Every position here is in millimetres behind the motor's mounting face; minus is ahead of it. This is a servo motor's rotor shaft. Its drive end is Ø19 h6 from −55 to −6, with a 6 × 6 × 40 round-ended key centred at −31, 21.5 over it, and an M6 end thread. Pulleys seat at −6. A 24 mm shaft seal covers −4 to 3. A 6205 bearing sits from 6 to 21, slid on from the front and kept by a 25 mm DIN 471 circlip; a 6203 sits from 122 to 134. Two rotor cores, Ø26 bore, press on from the rear and fill 28 to 96. The encoder's hub, Ø9 bore, sits on 144 to 162 and takes an M4 screw. Loads are 600 N sideways at −31, 180 N endways and 12 N·m reversing, at 3,000 rpm. The front gets hosed. 20,000 a year.

Bending is worst at the Ø19 shoulder, 25 mm from the belt: 600 × 25/673 = 22 MPa. Even if the square corner triples that, C45 bears it easily. The shaft is turned from bar with a centre in each end, the keyway is milled and the fits are ground. That alone would leave the seal track too soft: C45 bar is about 200 HB, and a lip that runs at 3.8 m/s with hosed-in grit under it needs 55 HRC, some 550 HB, or it wears a groove and lets water in. So the Ø24 from −5 to 2 is induction-hardened to at least 55 HRC, then plunge-ground to Ra 0.2–0.8 µm with no spiral marks. The hardening is one more operation on every shaft, and comes before the fits are ground, so that grinding takes out any warping.

The diameters step so that each part slides freely until it meets its own seat. The seal track is Ø24, so the 6205 passes without touching it. The journals are 0.01 mm over the bearing bores, which keeps the inner rings from creeping. A Ø31 collar from 21 to 28 stops the front bearing on one side and the cores on the other. The cores press onto Ø26.04, after a short Ø25.6 length has lined them up. A Ø22 waist gives the 6203 its shoulder.

The keyway is 5.98 mm wide, to grip the key, and 3.5 mm deep. Its flank carries 12/0.0075 = 1,600 N over 34 × 3 mm, or 16 MPa.

The model, in build123d:

```python
"""Shaft."""

from math import radians, tan
from build123d import *

FLANGE_T = 12
PILOT_H = 5
WEB = 4
HOUSING_L = 115
SHIELD_T = 14
SHIELD_Z = FLANGE_T + HOUSING_L
COVER_Z = SHIELD_Z + SHIELD_T
LEAD_IN = 0.5
FRONT_BEARING, REAR_BEARING = (25, 52, 15, 33.6), (17, 40, 12, 24.4)
BEARING_FIT = 0.01  # tight on both journals (k5)
TRACK_D = 24  # induction-hardened to at least 55 HRC, then plunge-ground to Ra 0.2-0.8 um with no spiral marks
JOURNAL_Z = 2
FRONT_SEAT_Z = 6
FRONT_SHOULDER_Z = FRONT_SEAT_Z + FRONT_BEARING[2]
SHAFT_GROOVE_D = 23.9
SHAFT_GROOVE_W = 1.3
SPRING_H = 3
REAR_SHOULDER_Z = COVER_Z - WEB - SPRING_H - REAR_BEARING[2]
STACK_L = 68
STACK_Z = 28
STACK_END = STACK_Z + STACK_L
CORE_BORE = 26
CORE_FIT = 0.04
SHAFT_D, SHAFT_OUT, END_THREAD, HUB_SEAT_Z = 19, 55, 16, -PILOT_H - 1
KEY_W, KEY_L, KEY_DEPTH, KEY_Z = 6, 40, 3.5, -31
KEYWAY_W = KEY_W - 0.02  # P9
LEAD_D, LEAD_L, COLLAR_D, WAIST_D, NECK_D, STUB_D = 25.6, 8, 31, 22, 14, 9
STUB_Z, STUB_END, STUB_THREAD = COVER_Z + 3, COVER_Z + 21, 10


def slope(depth, angle):
    return depth * tan(radians(angle))


def outline(points):
    """A polygon through (u, v); a third number rounds that corner."""
    with BuildSketch() as sketch:
        Polygon(*[p[:2] for p in points], align=None)
        for u, v, radius in (p for p in points if len(p) == 3):
            fillet(sketch.vertices().sort_by_distance((u, v, 0))[0], radius)
    return sketch.sketch


def section(points):
    """Half section through (r, z), to revolve about the axis."""
    return Plane.XZ * outline(points)


def level(y):
    """The plane at height y that looks up; on it, u is x and v is -z."""
    return Plane((0, y, 0), x_dir=(1, 0, 0), z_dir=(0, 1, 0))


def drilled_depth(pitch, depth):
    """Full-diameter depth of the core hole under a blind thread."""
    return depth + 2 * pitch


def tapped_hole(size, pitch, depth):
    """A blind tapped hole with its drill point, going down from z = 0."""
    core, drilled = (size - pitch) / 2, drilled_depth(pitch, depth)
    with BuildPart() as hole:
        revolve(section([(0, 0), (size / 2, 0), (size / 2, -depth), (core, -depth), (core, -drilled), (0, -drilled - slope(core, 20))]), Axis.Z)
    return hole.part


SHAFT_STEPS = [(SHAFT_D, -SHAFT_OUT), (TRACK_D, HUB_SEAT_Z), (FRONT_BEARING[0] + BEARING_FIT, JOURNAL_Z), (COLLAR_D, FRONT_SHOULDER_Z), (CORE_BORE + CORE_FIT, STACK_Z),
               (LEAD_D, STACK_END + 2), (WAIST_D, STACK_END + LEAD_L), (REAR_BEARING[0] + BEARING_FIT, REAR_SHOULDER_Z),
               (NECK_D, REAR_SHOULDER_Z + REAR_BEARING[2] + 1), (STUB_D, STUB_Z), (0, STUB_END)]


def shaft_outline(steps=SHAFT_STEPS):
    """(r, z) along the shaft: square shoulders, each with a lead-in for what passes over it."""
    points, before = [], 0
    for d, z in steps:
        small, large = sorted((before / 2, d / 2))
        way = 1 if d > before else -1
        shoulder = [(large - LEAD_IN, z)] if large - small > 1 else []
        points += [(small, z), *shoulder, (large, z + 2 * LEAD_IN * way)][::way]
        before = d
    return points


def make_key(width=KEY_W):
    with BuildPart() as key:
        with BuildSketch(level(SHAFT_D / 2 - KEY_DEPTH)):
            SlotOverall(KEY_L, width, rotation=90)
        extrude(amount=KEY_W)
    return key.part


with BuildPart() as shaft:
    revolve(section(shaft_outline()), Axis.Z)
    with BuildSketch(Plane.XY.offset(FRONT_SEAT_Z)):
        Circle(COLLAR_D / 2)
        Circle(SHAFT_GROOVE_D / 2, mode=Mode.SUBTRACT)
    extrude(amount=-SHAFT_GROOVE_W, mode=Mode.SUBTRACT)
    with Locations((0, 0, KEY_Z)):
        add(make_key(KEYWAY_W), mode=Mode.SUBTRACT)
    # Tapped ends with 60 degree centres
    for end, size, pitch, depth in ((Pos(0, 0, -SHAFT_OUT) * Rot(180, 0, 0), 6, 1, END_THREAD), (Pos(0, 0, STUB_END), 4, 0.7, STUB_THREAD)):
        with Locations(end):
            add(tapped_hole(size, pitch, depth), mode=Mode.SUBTRACT)
            Cone(0, size / 2 + 0.5, slope(size / 2 + 0.5, 60), align=(Align.CENTER, Align.CENTER, Align.MAX), mode=Mode.SUBTRACT)

result = shaft.part
```
